The white shoulder of a toy robot gets a coloured band. This piece covers the front of the left shoulder and, turned half round, the back of the right one: 200,000 a year.

The shell under it is close to an ellipse in section and tapers outward. At 55, 66 and 76 mm from the robot's middle, its top lies 29.2, 28 and 25 mm above the shoulder axis, and its front 29.2, 27.5 and 25.5 mm ahead of it. The shell splits on the vertical plane through that axis, and the band mustn't bridge the split. It has two 2.6 mm holes, 65.5 mm from the middle, at 2 mm below and 7.5 mm above the axis. The band carries no load except fingernails. Nothing may come loose in a child's hand.

Paint would give the colour, but it needs masking and wears off where children grip. A thin moulding in coloured ABS keeps its colour right through and cements well to the shell.

The band is 15 mm wide and 1.1 mm thick, and follows the shell with 0.05 mm left for cement. An edge that thin gives a fingernail little to lift. It runs from just below the shoulder axis over the top and stops 0.3 mm short of the split, so cement never bridges the joint. On the right rear it covers a screw, and has to come off before that arm is opened.

Two 2.4 mm pegs on its inside enter the holes and hold it in place while the cement sets. They point straight back, along the draw, so the tool needs no slide. Because the piece also fits the right rear when turned half round, one cavity serves two of the four places.

The part in CadQuery (millimetres):

```python
"""Shoulder trim A."""

import math
import cadquery as cq

DRAFT = 1.0
BOND = 0.05
PEG_D, PEG_L = 2.4, 1.4  # pegs that locate the cemented trims; each is listed as u, v and the level of the shell under it
SHOULDER = [(55, -29.2, 29.2, 29.2, 2), (66, -30.5, 28, 27.5, 2.1), (76, -34, 25, 25.5, 2.3), (97.5, -42, 13, 21.5, 2.5)]  # x, bottom, top, half depth, fullness
SHOULDER_TRIM = [(58.5, -10, 1), (72, -3.5, 1.5), (73.5, 12, 30), (73.5, 40, 0), (58.5, 40, 0)]
SHOULDER_PEGS = [(65.5, -2, 27.5), (65.5, 7.5, 26.2)]


def outline(points, level, grow=0.0):
    """A closed wire round convex corners (u, v, radius) at a level in front of XZ, moved outward by grow."""
    spots = [cq.Vector(u, v) for u, v, _ in points]
    corners = []
    for a, b, c, (_, _, r) in zip(spots[-1:] + spots[:-1], spots, spots[1:] + spots[:1], points):
        come, go = (b - a).normalized(), (c - b).normalized()
        turn = math.atan2(come.cross(go).z, come.dot(go))
        out = cq.Vector((come + go).y, -(come + go).x).normalized()
        tip = b + out * (grow / math.cos(turn / 2))
        if r:
            r += grow
            reach = r * math.tan(turn / 2)
            corners.append((tip - come * reach, tip - out * (r * (1 / math.cos(turn / 2) - 1)), tip + go * reach))
        else:
            corners.append((tip,))
    wire = cq.Workplane("XZ", origin=(0, -level, 0)).moveTo(corners[0][0].x, corners[0][0].y)
    for k, corner in enumerate(corners):
        if k:
            wire = wire.lineTo(corner[0].x, corner[0].y)
        if len(corner) > 1:
            wire = wire.threePointArc(corner[1].toTuple()[:2], corner[2].toTuple()[:2])
    return wire.close().val()


def slab(points, root, tip, draft=DRAFT):
    """A pad: the outline as given at the level tip, wider by its draft toward root."""
    grow = abs(tip - root) * math.tan(math.radians(draft))
    return cq.Solid.makeLoft([outline(points, root, grow), outline(points, tip)], True)


def peg(u, v, d, root, tip, draft=DRAFT):
    """A boss: d across at the level tip, wider by its draft toward root."""
    length = root - tip
    return cq.Solid.makeCone(d / 2 + length * math.tan(math.radians(draft)), d / 2, length, cq.Vector(u, -root, v), cq.Vector(0, 1, 0))


def section(x, bottom, top, deep, n, slope):
    """The outline across X at x. n: 2 an ellipse, 3 full. Both halves lean in from the middle by slope, the draft."""
    z, half, edges = (bottom + top) / 2, (top - bottom) / 2, []
    lean = min(slope * deep, 0.6 * half)
    turns = [k * math.pi / 200 for k in range(201)]
    rise = [abs(math.sin(t)) ** (2 / n) if 0 < k < 200 else 0 for k, t in enumerate(turns)]
    for y in (-deep, deep):
        fine = [(y * r, z + (half - lean * r) * math.copysign(abs(math.cos(t)) ** (2 / n), math.cos(t))) for t, r in zip(turns, rise)]
        run = [0.0]
        for a, b in zip(fine, fine[1:]):
            run.append(run[-1] + math.dist(a, b))
        points = [fine[0]]
        for k in range(1, 12):
            s = run[-1] * k / 12
            i = sum(q <= s for q in run) - 1
            t = (s - run[i]) / (run[i + 1] - run[i])
            points.append(tuple(a + (b - a) * t for a, b in zip(fine[i], fine[i + 1])))
        points.append(fine[-1])
        ways = [cq.Vector(0, way * y, -lean).normalized() * (run[-1] / 12) for way in (1, -1)]
        edges.append(cq.Edge.makeSpline([cq.Vector(x, *p) for p in points], tangents=ways, parameters=list(range(13)), scale=False))
    return cq.Wire.assembleEdges(edges)


def domed(rows, tip, depth, blunt):
    """The rows with the end at x = tip closed over depth by a dome, which keeps more of its height as blunt goes from 1 toward 0."""
    cap = []
    for f in (0.12, 0.2, 0.3, 0.4, 0.5, 0.6, 0.7, 0.8, 0.87, 0.93, 0.97, 0.99, 1):
        x = tip + depth * (1 - math.sqrt(1 - f * f))
        k = min(max(sum(r[0] <= x for r in rows), 1), len(rows) - 1)
        t = (x - rows[k - 1][0]) / (rows[k][0] - rows[k - 1][0])
        _, bottom, top, deep, n = (a + (b - a) * t for a, b in zip(rows[k - 1], rows[k]))
        z = (bottom + top) / 2
        cap.append((x, z + (bottom - z) * f, z + (top - z) * f, deep * f**blunt, n))
    return sorted(cap + [tuple(r) for r in rows if (r[0] - tip) / depth > 1.05])


def even(rows, count):
    """Rows at even steps, on curves that pass through the given ones and never overshoot them."""
    steps = [math.hypot(b[0] - a[0], max(abs(v - u) for u, v in zip(a[1:4], b[1:4]))) for a, b in zip(rows, rows[1:])]
    rates = [[(v - u) / h for u, v in zip(a, b)] for a, b, h in zip(rows, rows[1:], steps)]
    slopes = [rates[0], *([2 * p * q / (p + q) if p * q > 0 else 0 for p, q in zip(a, b)] for a, b in zip(rates, rates[1:])), rates[-1]]
    out = []
    for i in range(count):
        s, k = i * sum(steps) / (count - 1), 0
        while k < len(steps) - 1 and s > steps[k]:
            s, k = s - steps[k], k + 1
        t, h = s / steps[k], steps[k]
        out.append([(1 + 2 * t) * (1 - t) ** 2 * a + t * (1 - t) ** 2 * h * p + t * t * (3 - 2 * t) * b + t * t * (t - 1) * h * q for a, b, p, q in zip(rows[k], rows[k + 1], slopes[k], slopes[k + 1])])
    return out


def pauldron(grow):
    """The smooth body of the shoulder, larger by grow all round, with a dome at its outer end."""
    base = even(SHOULDER, 40)
    rows = []
    for k, r in enumerate(base):
        a, b = base[max(k - 1, 0)], base[min(k + 1, len(base) - 1)]
        bottom, top, deep = (grow * math.hypot(1, (b[i] - a[i]) / (b[0] - a[0])) for i in (1, 2, 3))
        rows.append((r[0], r[1] - bottom, r[2] + top, r[3] + deep, r[4]))
    rows = even(domed(rows, rows[-1][0] + grow, -(14 + grow), 0.8), 22)
    wires = []
    for k, r in enumerate(rows):
        a, b = rows[max(k - 1, 0)], rows[min(k + 1, len(rows) - 1)]
        steep = min(math.hypot(1, max(abs(b[1] - a[1]), abs(b[2] - a[2])) / (b[0] - a[0])), 4)
        wires.append(section(*r, math.tan(math.radians(1.5)) * steep))
    return cq.Workplane(obj=cq.Solid.makeLoft(wires))


# the room under the trim, with its pegs left standing
room = pauldron(BOND)
for u, v, level in SHOULDER_PEGS:
    room = room.cut(cq.Workplane(obj=peg(u, v, PEG_D, level + 5, level - PEG_L)))

result = pauldron(1.15).intersect(cq.Workplane(obj=slab(SHOULDER_TRIM, 0.3, 30, 0.6))).cut(room)
```
